Front half of the insulating housing of a busbar current transformer; 50,000 a year. Datum in mm: x = 0 centreline, y = 0 coil's middle, front toward −y, z = 0 base.

- Passes 30 × 10, 25 × 12 and 20 × 20 bars, flat or upright, and 25 cable, with 0.5 play; axis z 31.5; 720 V.
- Holds a ring coil, 56.1 outside, 36.9 bore, y ±14.9, on a 1.5 foam pad squeezed to 1.
- Grips two terminal blocks at x ±23.1, in the face 7 wide, z 56.1 to 75.3, reaching y −18.5; inside from z 55.2, and within y ±12.1 wider and higher: with bars and springs 19.1 to 27.9 from the centreline up to z 75.5, 19.6 to 27.9 up to z 76.4, 7 wide up to z 78.2; tools also enter them from above. Their 4-wide tags run inward at y 0, z 63.7.
- Carries a vertical 4 mm thread-forming screw at y −21.4, thrust 400 N, lasting, at 50 °C. Its 7.2 × 6 end cap must rise clear of z 46.8.
- Joins a rear half at y 7.5, whose collar (octagonal bore, 32.8 across flats, 31.0 across the diagonal flats, corners cut to radius 16.95) overlaps the window's tunnel to y 13.4.
- Takes steel tongues 15 × 1 × 7 at x ±20, underside z 3.3.
- UL 94 V-0.

Insulation, stiffness and a permanent joint point to injection-moulded PC V0, which welds ultrasonically. Walls are 1.6 mm, thinning to 1.1 mm at the sides beside the coil, and drafted along the window's axis; one slide from above forms the screw bore.

The window overlays all the bar outlines, each 0.5 mm larger. An octagonal tunnel with a 1 mm wall surrounds it, cut back to radius 16.8 under the collar. The front disc's inner face at y −15.9 leaves the pad its 1.0 mm.

Each terminal port has six small ribs that overlap the block by about 0.1 mm and crush as it is pressed in. Slots in the inner webs let the tags through.

The screw boss gives 6.8 mm of thread: 400 / (π × 4 × 6.8) = 4.7 MPa. Its lower stop face at z 52.8 lets the 6 mm cap rise to 46.8. Two ribs to the roof and a thickened disc carry the thrust into the walls. The boss's root remains the weak spot and needs a warm creep test.

Two ribs in each foot slot close to about 0.8 mm and wedge the tongue.

The model, in CadQuery:

```python
"""Front shell."""

import cadquery as cq

WIDTH, HEIGHT, SHOULDER, ARCH_R = 60, 80.9, 78.4, 50
FACE, SEAM = 16.5, 7.5  # from the middle plane; the seam lies behind it
WALL, OUTER_DRAFT, DRAFT = 1.6, 1, 0.5
CORNER_R, EDGE_R, BLEND_R, STEP_R = 1.5, 0.8, 5, 0.3
BEVEL_Z, BEVEL_RUN = 77.5, 2.7
AXIS_Z, DISC_R, DISC_TOP_R, DISC_H = 31.5, 29.2, 27.6, 1
BARS = [(30, 10), (25, 12), (20, 20), (12, 25), (10, 30)]  # CT window 30: busbars, flat and upright
BAR_PLAY, ROUND_D, FLARE, FLARE_ANGLE = 0.5, 26, 4, 9
WAIST = 13.4
TUNNEL_WALL = 1
SPIGOT_R = 16.8
COLLAR_R = 17.65
LEAD_IN = 0.6
COIL_ROOM_R, COIL_SEAT_R, WEB_T, WEB_Z, ROOT_R = 28.7, 28.5, 1.2, 61, 0.5
GROOVES = [8 + 0.85 * i + 0.016 * i * i for i in range(16)]  # from the axis; the ribs widen outward
GROOVE_SIDE = 0.5
SHIELD_Z, SHIELD_W, SHIELD_TOP_W, SHIELD_DEPTH = 65.2, 24.5, 31.5, 0.5
FIELD_X, FIELD_Z, FIELD_H, FIELD_DEPTH = 12, 61, 6.4, 0.25
PANELS = [(-14.1, 15.9, 8.4, 5.6), (15, 15.9, 11.4, 5.6), (0, 9.6, 19.4, 6.4)]  # x, z, width, height
CHANNEL_X, CHANNEL_W, CHANNEL_END = 16.2, 3.6, 14.3
SEAL_X, SEAL_Z, SEAL_D, SEAL_SINK = 16.7, 75.3, 1.4, 2.2
BED_DEPTH, BED_END = 0.6, 13.1
FOOT_PITCH, FOOT_W, FOOT_TOP, FOOT_BAR_Z, FOOT_BAR_H = 40, 15.5, 4.7, 2.4, 1.8
FOOT_DEPTH, FOOT_GAP, FOOT_RIB_W, FOOT_RIB_DRAFT = 7, 0.85, 1.2, 3  # two ribs wedge the 15 x 1 steel tongue of a foot
SEAT, BED_R = FACE + DISC_H - WALL, ARCH_R - BED_DEPTH
SCREW_Y, HOLDER_R, HOLDER_W, HOLDER_TOP, HOLDER_EDGE_R, TAPER = 21.4, 4.6, 11, 75.5, 0.6, 0.2
NECK_TOP, NECK_FOOT, NECK_DEPTH = 55.6, 54.4, 0.6
FLANGE_ROOT, FLANGE_TIP, BORE_D = 51.5, 53, 6.8
FLANGE_R = 1  # under the flange's root
BORE_FLOOR, CAP_STOP, PILOT_D = 59.8, 52.8, 3.2  # the screw forms its own thread in holder and cap
BACKING_W, BACKING_T, RIB_X, RIB_T, RIB_H = 26, 0.8, 5, 1.4, 7  # behind the holder
HOLLOW_Z, HOLLOW_W, HOLLOW_H, HOLLOW_DEPTH = 67.5, 7.6, 12, 2  # coring between those ribs
SPINE_W, SPINE_T, HAUNCH_R, HAUNCH_H = 18, 0.7, 19.4, 1.6  # thicken the disc under the holder and round the tunnel
SCREW_D = 4
CAP_D = 7.2
CAP_H = 6
TERM_X, TERM_Z, TERM_W, TERM_PLAY, PORT_PLAY = 23.1, 63.7, 7, 0.3, 0.1
TERM_FOOT = -7.6
TERM_SHOULDER = 11.6
CREST_END = 12.1
LEDGE_END = 11.2
ROOM_PLAY = 0.1
ROOM_ROOF = 12
CRUSH, CRUSH_R, CRUSH_L, CRUSH_Z = 0.1, 0.4, 1, 6.8  # ribs in the shells' ports grip each body
BAY_W = TERM_W + 2 * TERM_PLAY
BAR_W = 8
TAG_W = 4
TAG_PLAY = 1
WEB_X = TERM_X - BAR_W / 2 - 2 * ROOM_PLAY
UPRIGHT = (True, False)


def front(distance, z=0):
    """A workplane parallel to the face, so far in front of the middle."""
    return cq.Workplane("XZ", origin=(0, -distance, z))


def pair(x, z):
    """Two places, left and right of the middle."""
    return [(-x, z), (x, z)]


def rounded(width, height, radius):
    return cq.Sketch().rect(width, height).vertices().fillet(radius).reset()


def arched(width, foot, shoulder, radius):
    """A rectangle from foot to shoulder, with the arch on top."""
    return (
        cq.Sketch()
        .push([(0, HEIGHT - ARCH_R)]).circle(radius).reset()
        .push([(0, shoulder + ARCH_R)]).rect(2 * ARCH_R, 2 * ARCH_R, mode="i").reset()
        .push([(0, (foot + shoulder) / 2)]).rect(width, shoulder - foot).reset()
        .clean()
    )


def tunnel(distance, wall):
    """The octagon that lies round the window's steps."""
    long, short = [(size + BAR_PLAY) / 2 - STEP_R for size in BARS[0]]
    return (
        front(distance, AXIS_Z)
        .polyline([(long, -short), (long, short), (short, long), (-short, long),
                   (-long, short), (-long, -short), (-short, -long), (short, -long)])
        .close()
        .offset2D(STEP_R + wall)
    )


def window(distance, depth, angle):
    """The busbars' steps and the round cable, widening on the way."""
    opening = front(distance, AXIS_Z).circle(ROUND_D / 2).extrude(depth, taper=-angle)
    for w, h in BARS:
        step = rounded(w + BAR_PLAY, h + BAR_PLAY, STEP_R)
        opening = opening.union(front(distance, AXIS_Z).placeSketch(step).extrude(depth, taper=-angle))
    return opening


def holder_plan(inset, z=0):
    root, radius = HOLDER_W / 2 - inset, HOLDER_R - inset
    return (
        cq.Workplane("XY", origin=(0, 0, z))
        .moveTo(-radius, -SCREW_Y)
        .lineTo(-root, -SEAT)
        .lineTo(root, -SEAT)
        .lineTo(radius, -SCREW_Y)
        .threePointArc((0, -SCREW_Y - radius), (-radius, -SCREW_Y))
        .close()
    )


def holder():
    """The boss of a clamp screw: barrel, neck and flange."""
    root, face, tip = -SEAT, -FACE - DISC_H, -SCREW_Y - HOLDER_R - 0.1
    plan = holder_plan(0).extrude(HEIGHT)
    barrel = (
        cq.Workplane("YZ", origin=(-HOLDER_W, 0, 0))
        .polyline([(root, NECK_TOP), (root, HOLDER_TOP), (tip, HOLDER_TOP - TAPER), (tip, NECK_TOP + TAPER)])
        .close()
        .extrude(2 * HOLDER_W)
        .intersect(plan)
        .faces(">Z").edges("not >Y").fillet(HOLDER_EDGE_R)
    )
    flange = (
        cq.Workplane("YZ", origin=(-HOLDER_W, 0, 0))
        .polyline([(face, FLANGE_ROOT), (face, FLANGE_ROOT - WALL), (root, FLANGE_ROOT - WALL), (root, NECK_FOOT),
                   (tip, NECK_FOOT - TAPER), (tip, FLANGE_TIP)])
        .close()
        .extrude(2 * HOLDER_W)
        .edges(cq.selectors.NearestToPointSelector((0, face, FLANGE_ROOT))).fillet(FLANGE_R)
        .intersect(plan)
    )
    neck = holder_plan(NECK_DEPTH, FLANGE_TIP).extrude(BORE_FLOOR - FLANGE_TIP)
    cap_room = (  # room for the raised cap
        cq.Workplane("XY", origin=(0, -SCREW_Y, CAP_STOP))
        .transformed(rotate=(-DRAFT, 0, 0))
        .center(0, -HOLDER_R)
        .slot2D(2 * HOLDER_R + CAP_D + STEP_R, CAP_D + STEP_R, 90)
        .extrude(-CAP_H)
    )
    return barrel.union(flange).union(neck).cut(cap_room)


def grooves():
    """The gaps between the face's ribs, in the four corners beside the disc."""
    return (
        cq.Workplane("YZ", origin=(-WIDTH / 2, 0, 0))
        .pushPoints([(-FACE, AXIS_Z - d) for d in GROOVES] + [(-FACE, AXIS_Z + d) for d in GROOVES[1:-1]])
        .polygon(4, GROOVE_SIDE * 2**0.5)
        .extrude(WIDTH)
        .cut(front(FACE - DISC_H, AXIS_Z).circle(DISC_R).extrude(2 * DISC_H))
    )


def shell(seam, waist):
    """What both shells share. The face looks toward -y; the rim ends at y = seam, the tunnel at y = waist."""
    outline = (
        arched(WIDTH, 0, SHOULDER, ARCH_R)
        .vertices("<X or >X").fillet(CORNER_R).reset()
        .vertices(cq.selectors.BoxSelector((-TERM_X, SHOULDER - 1, -1), (TERM_X, HEIGHT, 1))).fillet(BLEND_R).reset()
    )
    body = (
        front(-seam).placeSketch(outline).extrude(FACE + seam, taper=OUTER_DRAFT)
        .faces("<Y").edges().fillet(EDGE_R)
    )
    body = body.cut(  # bevel of the arch
        cq.Workplane("YZ", origin=(-WIDTH / 2, 0, 0))
        .polyline([(-FACE, BEVEL_Z), (BEVEL_RUN - FACE, HEIGHT), (-FACE, HEIGHT)])
        .close()
        .extrude(WIDTH)
    )

    # Face: shield, pole fields, and the disc with its panels
    body = body.cut(
        front(FACE)
        .polyline([(-SHIELD_W / 2, SHIELD_Z), (SHIELD_W / 2, SHIELD_Z),
                   (SHIELD_TOP_W / 2, HEIGHT), (-SHIELD_TOP_W / 2, HEIGHT)])
        .close()
        .extrude(-SHIELD_DEPTH)
    )
    body = body.cut(
        front(FACE).pushPoints(pair(WIDTH / 2, FIELD_Z)).slot2D(WIDTH - 2 * FIELD_X, FIELD_H).extrude(-FIELD_DEPTH)
    )
    body = body.union(
        cq.Workplane("XY", origin=(0, 0, AXIS_Z))
        .polyline([(0, -FACE - DISC_H), (DISC_TOP_R, -FACE - DISC_H), (DISC_R, -FACE),
                   (DISC_R, WALL - FACE), (0, WALL - FACE)])
        .close()
        .revolve(360, (0, 0, 0), (0, 1, 0))
    )
    for x, z, w, h in PANELS:
        body = body.cut(
            front(FACE + DISC_H).pushPoints([(x, z)]).placeSketch(rounded(w, h, EDGE_R)).extrude(-FIELD_DEPTH)
        )

    # Inside: the room with a web that shuts each terminal's side, the foot pockets' walls, pad seat and tunnel
    channel_ends = cq.selectors.BoxSelector((-WIDTH, SEAL_Z - STEP_R, -1), (WIDTH, SEAL_Z + STEP_R, 1))
    room = (
        arched(WIDTH - 2 * WALL, WALL, SHOULDER - WALL, BED_R - WALL)
        .push(pair(CHANNEL_X, SEAL_Z + CHANNEL_W))
        .slot(2 * CHANNEL_W, CHANNEL_W + 2 * WALL, 90, mode="s").reset()
        .push(pair(WEB_X, (WEB_Z + SHOULDER) / 2))
        .rect(2 * WEB_T, SHOULDER - WEB_Z, mode="s").reset()
        .clean()
        .vertices(cq.selectors.InverseSelector(channel_ends)).fillet(EDGE_R).reset()
    )
    body = body.cut(
        front(-seam).placeSketch(room).extrude(FACE + seam - WALL, taper=DRAFT)
        .faces("<Y").edges().fillet(ROOT_R)
    )
    body = body.cut(
        front(-seam, AXIS_Z).circle(COIL_ROOM_R).extrude(FACE + seam - WALL - EDGE_R, taper=DRAFT)
    )
    coil_seat = front(FACE - WALL, AXIS_Z).circle(COIL_SEAT_R).extrude(-FACE, taper=-DRAFT)
    body = body.union(
        front(FACE - WALL)
        .pushPoints(pair(FOOT_PITCH / 2, WALL / 2))
        .rect(FOOT_W + 2 * WEB_T, FOOT_TOP + WALL / 2, centered=UPRIGHT)
        .extrude(-FOOT_DEPTH, taper=DRAFT)
        .cut(coil_seat)
    )
    arch = front(FACE - WALL, HEIGHT - ARCH_R).circle(BED_R - WALL + ROOT_R).extrude(-FACE, taper=DRAFT)
    for places, width, height in (  # tie the holder to the roof, and centre the coil
        ([(0, AXIS_Z)], BACKING_W, BACKING_T),
        (pair(RIB_X, AXIS_Z), RIB_T, RIB_H),
    ):
        body = body.union(
            front(FACE - WALL)
            .pushPoints(places)
            .rect(width, HEIGHT, centered=UPRIGHT)
            .extrude(-height, taper=DRAFT)
            .intersect(arch)
            .cut(coil_seat)
        )
    body = body.cut(front(FACE - WALL, AXIS_Z).circle(DISC_TOP_R).extrude(DISC_H, taper=45))
    body = body.union(front(SEAT, AXIS_Z).rect(SPINE_W, DISC_R, centered=UPRIGHT).extrude(-SPINE_T, taper=45))
    body = body.union(front(SEAT, AXIS_Z).circle(HAUNCH_R).extrude(-HAUNCH_H, taper=45))
    body = body.union(tunnel(-waist, TUNNEL_WALL).extrude(SEAT + waist, taper=-DRAFT))

    # CT window for a 30 x 10 bar, with its flared mouth
    body = body.cut(window(-waist, FACE + DISC_H + waist, DRAFT))
    body = body.cut(window(FACE + DISC_H - FLARE, FLARE, FLARE_ANGLE))

    # Pockets for the feet, each with a round-nosed bar across it
    for low, high in (
        (-FOOT_TOP, FOOT_BAR_Z - FOOT_BAR_H / 2),
        (FOOT_BAR_Z + FOOT_BAR_H / 2, FOOT_TOP),
    ):
        body = body.cut(
            front(FACE)
            .pushPoints(pair(FOOT_PITCH / 2, low))
            .rect(FOOT_W, high - low, centered=UPRIGHT)
            .extrude(-FOOT_DEPTH, taper=DRAFT)
        )
    noses = cq.selectors.BoxSelector(
        (-WIDTH, -FACE - 0.01, FOOT_BAR_Z - FOOT_BAR_H * 0.6),
        (WIDTH, -FACE + 0.01, FOOT_BAR_Z + FOOT_BAR_H * 0.6),
    )
    body = body.edges("|X").edges(noses).fillet(EDGE_R)
    body = body.union(
        front(FACE - FOOT_DEPTH)
        .pushPoints(pair(FOOT_PITCH / 2 - FOOT_W / 3, FOOT_TOP) + pair(FOOT_PITCH / 2 + FOOT_W / 3, FOOT_TOP))
        .rect(FOOT_RIB_W, 2 * (FOOT_TOP - FOOT_BAR_Z - FOOT_GAP) - FOOT_BAR_H)
        .extrude(FOOT_DEPTH - EDGE_R, taper=FOOT_RIB_DRAFT)
    )

    # Terminal bays, each with a port in the face and six crush ribs
    high, middle = TERM_SHOULDER - TERM_FOOT, (TERM_SHOULDER + TERM_FOOT) / 2
    body = body.cut(
        front(-seam)
        .pushPoints(pair(TERM_X, TERM_Z + TERM_FOOT))
        .rect(2 * (TERM_X - WEB_X), ROOM_ROOF + TERM_PLAY - TERM_FOOT, centered=UPRIGHT)
        .extrude(CREST_END + seam, taper=DRAFT)
    )
    body = body.cut(
        front(FACE)
        .pushPoints(pair(TERM_X, TERM_Z + middle))
        .placeSketch(rounded(TERM_W + 2 * PORT_PLAY, high + 2 * PORT_PLAY, STEP_R))
        .extrude(LEDGE_END - FACE, taper=-DRAFT)
    )
    side, end = TERM_W / 2 + CRUSH_R - CRUSH, high / 2 + CRUSH_R - CRUSH
    crush_ribs = [(-side, -CRUSH_Z), (-side, CRUSH_Z), (side, -CRUSH_Z), (side, CRUSH_Z),
                  (0, middle - end), (0, middle + end)]
    body = body.union(
        front(FACE - WALL)
        .pushPoints([place for x, z in crush_ribs for place in pair(TERM_X + x, TERM_Z + z)])
        .circle(CRUSH_R)
        .extrude(CRUSH_L)
    )

    # Top: terminal openings, channels, label bed and seal holes
    body = body.cut(
        front(-seam)
        .pushPoints(pair(TERM_X, TERM_Z))
        .rect(BAY_W, HEIGHT - TERM_Z, centered=UPRIGHT)
        .extrude(CREST_END + TERM_PLAY + seam, taper=DRAFT)
    )
    bevel_foot, bevel_top = BEVEL_Z - CHANNEL_W / 2, HEIGHT + CHANNEL_W
    channel = (
        front(-seam)
        .pushPoints([(CHANNEL_X, SEAL_Z + CHANNEL_W)])
        .slot2D(3 * CHANNEL_W, CHANNEL_W, 90)
        .extrude(CHANNEL_END + seam, taper=DRAFT)
        .union(  # bevel of the channel's inner edge
            front(-seam)
            .polyline([(CHANNEL_X, bevel_foot), (CHANNEL_X, bevel_top),
                       (CHANNEL_X - bevel_top + bevel_foot, bevel_top)])
            .close()
            .extrude(CHANNEL_END + seam, taper=DRAFT)
        )
    )
    body = body.cut(channel).cut(channel.mirror("YZ"))
    body = body.cut(
        front(-seam, SEAL_Z)
        .rect(2 * CHANNEL_X, ARCH_R, centered=UPRIGHT)
        .extrude(BED_END + seam)
        .cut(front(-seam, HEIGHT - ARCH_R).circle(BED_R).extrude(BED_END + seam))
    )
    body = (
        body.copyWorkplane(front(FACE))
        .pushPoints(pair(SEAL_X, SEAL_Z))
        .cskHole(SEAL_D, SEAL_SINK, 90, FACE - BED_END)
    )

    # Screw holder and ribs
    body = body.union(holder())
    body = body.cut(
        cq.Workplane("XY", origin=(0, -SCREW_Y, HOLDER_TOP))
        .circle(BORE_D / 2)
        .extrude(BORE_FLOOR - HOLDER_TOP, taper=OUTER_DRAFT)
    )
    body = (
        body.copyWorkplane(cq.Workplane("XY", origin=(0, -SCREW_Y, BORE_FLOOR)))
        .cskHole(PILOT_D, SCREW_D, 120, BORE_FLOOR - FLANGE_ROOT)
    )
    body = body.cut(
        front(FACE - WALL - BACKING_T, HOLLOW_Z)
        .placeSketch(rounded(HOLLOW_W, HOLLOW_H, EDGE_R))
        .extrude(HOLLOW_DEPTH, taper=DRAFT)
    )
    return body.cut(grooves())


# slots in the webs for the solder tags, and the tunnel's spigot
tags = (
    front(-SEAM)
    .pushPoints(pair(WEB_X, TERM_Z + TAG_PLAY - TERM_W / 2))
    .rect(TAG_W, TERM_W)
    .extrude(SEAM + TAG_W / 2 + TAG_PLAY, taper=DRAFT)
)
collar = (
    front(-WAIST, AXIS_Z).circle(COLLAR_R).extrude(WAIST - SEAM + LEAD_IN, taper=DRAFT)
    .cut(front(-WAIST, AXIS_Z).circle(SPIGOT_R).extrude(WAIST - SEAM + LEAD_IN, taper=-DRAFT))
)

result = shell(SEAM, WAIST).cut(tags).cut(collar)
```
